This frame ties valves and air bottles to the spine of a running robot. Datum: midway between the hip centres, x to the left, y backward, z up; millimetres.

- Spine: four upright carbon tubes of 20 diameter at x ±16, y 11 and 39. Each has a 4 mm cross pin at z 190.5, fitted beforehand, pointing sideways.
- Two valve manifolds, 1.2 kg each with valves, have their backs at y -8. Their M3 screws lie at x ±8 and ±24, z 195.5 and 300.5.
- Four bottles, 66 diameter, stand at x ±122 and ±196, y 16, from z 201 to 377. They are held by straps, and a pair weighs 0.35 kg.
- A fall loads everything with 12 g.
- The frame slides down the tubes from above, and must sit at the right height without a jig.
- One is needed a year.

Four sleeves, two collars and curved cradles in one piece suit sintered PA12; for a single frame, tooling is out of the question.

The sleeves are 121 mm long, with walls of at least 3.9 mm at the ends, where the collars thicken them, and 2.5 mm between. Each fits its tube only on a reamed land of 15 mm at either end. Between the lands the bore opens to 21 mm, and epoxy is injected there through 3 mm holes. Slots in the lower end drop over the cross pins, which set the height while the glue cures.

Pads at both collars reach forward to the manifolds and hold threaded inserts.

Two arms a side, 12 mm high, are hollowed to the bottles' curve and carry an upright post near their ends, which the straps pass round. In a fall each arm carries about 21 N at 130 mm from the sleeves: 2,700 / (11 × 12² / 6) = 10 MPa.

The model, in CadQuery:

```python
"""Chest frame."""

import cadquery as cq

LEFT, RIGHT = 1, -1
SIDES = {LEFT: "left", RIGHT: "right"}
TUBE_D = 20
TUBE_SEAT = 20.2
BONE_PIN_D = 4
BONE_PIN_L = 28
BONE_PIN_HOLE = 4.3
SPINE_X = 16
SPINE_Y = (11, 39)
SPINE = [(side * SPINE_X, y) for side in SIDES for y in SPINE_Y]
SLEEVE_WALL, COLLAR_H = 3, 16
LAND_L, GLUE_ROOM_D, GLUE_HOLE_D = 15, 21, 3  # the chest frame fits on a reamed land at each end, and epoxy is injected between them
VALVE_COUNT = 7
VALVE_TOP, VALVE_PITCH, VALVE_X, VALVE_BACK = 353, 35, 1, -24
PORT_P = 15
MANIFOLD_W = 24
MANIFOLD_T = 16
MANIFOLD_X = VALVE_X + PORT_P
VALVE_Z = [VALVE_TOP - k * VALVE_PITCH for k in range(VALVE_COUNT)]
GAP_Z = [z - VALVE_PITCH / 2 for z in VALVE_Z]  # under each valve
MOUNT_Z, MOUNT_X = (GAP_Z[1], GAP_Z[4]), (MANIFOLD_X - 8, MANIFOLD_X + 8)
BOTTLE_D = 66
BOTTLE_L = 176
BOTTLE_X, BOTTLE_Y, BOTTLE_FOOT = (122, 196), 16, 201
POST, POST_R = (159, 44), 9
ARM_Z, ARM_H, ARM_Y = (239, 287), 12, (35, 46)
BELT_W = 18
BELT_Z = (203, 221, 301, 321)


def insert_hole(place):
    """Hole for a heat-set insert M3 x 6 in the face at place."""
    return cq.Workplane("XZ", origin=place).circle(2).extrude(-8)


def spine_block(z, wall):
    """The section that holds all four tubes."""
    return (
        cq.Workplane("XY", origin=(0, sum(SPINE_Y) / 2, z))
        .box(2 * SPINE_X + TUBE_D + 2 * wall, SPINE_Y[1] - SPINE_Y[0] + TUBE_D + 2 * wall, COLLAR_H)
        .edges("|Z")
        .fillet(TUBE_D / 2)
    )


CHEST_FOOT, CHEST_TOP = MOUNT_Z[1] - COLLAR_H / 2, MOUNT_Z[0] + COLLAR_H / 2
SPINE_PIN_Z = CHEST_FOOT + 3


def make_chest_frame():
    """Four sleeves between two collars, which sit on cross pins of the spine; with pads for the manifolds, and two arms a side that cradle the bottles"""
    foot, top = CHEST_FOOT, CHEST_TOP
    pad_front = VALVE_BACK + MANIFOLD_T

    plan = [(0, ARM_Y[0]), (100, ARM_Y[0]), (POST[0], 30), (182, 40), (182, 52), (POST[0], 58), (104, 58), (84, ARM_Y[1]), (0, ARM_Y[1])]
    arm = cq.Workplane("XY").polyline(plan).close().extrude(ARM_H)
    bottles = (
        cq.Workplane("XY", origin=(0, 0, BOTTLE_FOOT))
        .pushPoints([(x, BOTTLE_Y) for x in BOTTLE_X])
        .circle(BOTTLE_D / 2)
        .extrude(BOTTLE_L)
    )
    post = (
        cq.Workplane("XY", origin=(*POST, BELT_Z[0] - 2))
        .circle(POST_R)
        .extrude(BELT_Z[-1] + BELT_W - BELT_Z[0] + 4)
    )
    chest = (
        arm.translate((0, 0, ARM_Z[0]))
        .union(arm.translate((0, 0, ARM_Z[1])))
        .cut(bottles)
        .union(post)
        .mirror("YZ", union=True)
    )

    for z in MOUNT_Z:
        pad = cq.Workplane("XY", origin=(0, (pad_front + SPINE_Y[0]) / 2, z)).box(
            2 * MANIFOLD_X + MANIFOLD_W, SPINE_Y[0] - pad_front, COLLAR_H
        )
        chest = chest.union(pad).union(spine_block(z, SLEEVE_WALL + 1))
    sleeves = (
        cq.Workplane("XY", origin=(0, 0, foot))
        .pushPoints(SPINE)
        .circle(TUBE_D / 2 + SLEEVE_WALL)
        .extrude(top - foot)
    )
    chest = chest.union(sleeves)

    chest = (
        chest.copyWorkplane(cq.Workplane("YX", origin=(0, 0, foot)))
        .pushPoints([(y, x) for x, y in SPINE])
        .cskHole(TUBE_SEAT, TUBE_SEAT + 1.6, 90, depth=top - foot)
    )
    glue_rooms = (
        cq.Workplane("XY", origin=(0, 0, foot + LAND_L))
        .pushPoints(SPINE)
        .circle(GLUE_ROOM_D / 2)
        .extrude(top - foot - 2 * LAND_L)
    )
    chest = chest.cut(glue_rooms)
    for side in SIDES:
        glue_holes = (
            cq.Workplane("YZ", origin=(side * SPINE_X, 0, 0))
            .pushPoints([(y, z) for y in SPINE_Y for z in (foot + LAND_L + 6, top - LAND_L - 9)])
            .circle(GLUE_HOLE_D / 2)
            .extrude(side * TUBE_D)
        )
        chest = chest.cut(glue_holes)

    pin_slots = (
        cq.Workplane("YZ")
        .pushPoints([(y, SPINE_PIN_Z + BONE_PIN_D / 2 - 3 * BONE_PIN_D / 2) for y in SPINE_Y])
        .slot2D(3 * BONE_PIN_D, BONE_PIN_HOLE, 90)
        .extrude(SPINE_X + BONE_PIN_L / 2 + 1, both=True)
    )
    chest = chest.cut(pin_slots)
    for place in ((side * x, pad_front, z) for side in SIDES for x in MOUNT_X for z in MOUNT_Z):
        chest = chest.cut(insert_hole(place))
    return chest


result = make_chest_frame()
```
